- Three guide cranks and a drive pin over-constrain the platform of an orbital shaker. This part holds a crank's lower bearing and gives way to small errors of throw and pitch.
- Seat in the steel frame: 27 mm across and 8 mm deep, with an 18 mm hole through its floor. Datum: the seat's floor.
- Bearing: 22 mm outside, 7 mm wide, its top 8 mm above the datum. It is pushed in from above.
- Movement: the aluminium platform can warm by 60 K, and the cranks stand 60 mm from its centre. That shifts the bearing by 60 × 60 × 0.000023 = 0.08 mm.
- Load: 10 to 80 N downwards, varying 25 times a second, for 10,000 hours.
- Bearing grease may reach it.
- Three per instrument, 4,500 a year.

The bearing must be held without play, yet be able to shift by about 0.1 mm. A rubber sleeve with a floor does that in one piece. NBR resists the bearing's grease; I chose 50 Shore A, compression-moulded.

- **Squeeze:** free sizes are 27.4 mm outside and 21.6 mm in the bore. The wall is 2.9 mm free and 2.5 mm fitted. When the bearing shifts by 0.08 mm, the slack side still keeps 0.32 mm of squeeze, so nothing rattles.
- **Floor:** 1 mm thick, which brings the 7 mm bearing to the required height. Its 18.5 mm hole leaves the frame's hole open. Under the outer ring the rubber carries at most 80 N/111 mm² = 0.7 MPa.
- **Lead-ins:** the outside is bevelled at the bottom and the bore at the top, so cup and bearing both press in from above.

The bore opens upwards and the floor's hole is smaller, so a plain two-part mould releases it.

The model, in build123d:

```python
"""Bearing cup. NBR of 50 Shore A, drawn free; the outer ring stands on its floor.
z = 0 is the top of the cup's floor, 1 mm above the datum, the seat's floor."""

from build123d import *

BEARING_D = 22
BEARING_W = 7
RELIEF_D = 18
CUP_SEAT, CUP_FLOOR, CUP_SQUEEZE = 27, 1, 0.2  # rubber cups take up errors of throw and pitch, and the platform's growth when warm
CENTRE = [(0, 0)]


def revolved(profile, at=CENTRE):
    """Bodies turned about z from (radius, height) points."""
    with BuildPart(mode=Mode.PRIVATE) as body:
        with BuildSketch(Plane.XZ):
            Polygon(*profile, align=None)
        revolve(axis=Axis.Z)
    return Part() + [Pos(x, y) * body.part for x, y in at]


bore, outside, hole = BEARING_D / 2 - CUP_SQUEEZE, CUP_SEAT / 2 + CUP_SQUEEZE, RELIEF_D / 2 + 0.25
with BuildPart() as cup:
    add(revolved([(hole, -CUP_FLOOR), (outside - 0.6, -CUP_FLOOR), (outside, 0), (outside, BEARING_W), (bore + 0.5, BEARING_W), (bore, BEARING_W - 1), (bore, 0), (hole, 0)]))

result = cup.part
```
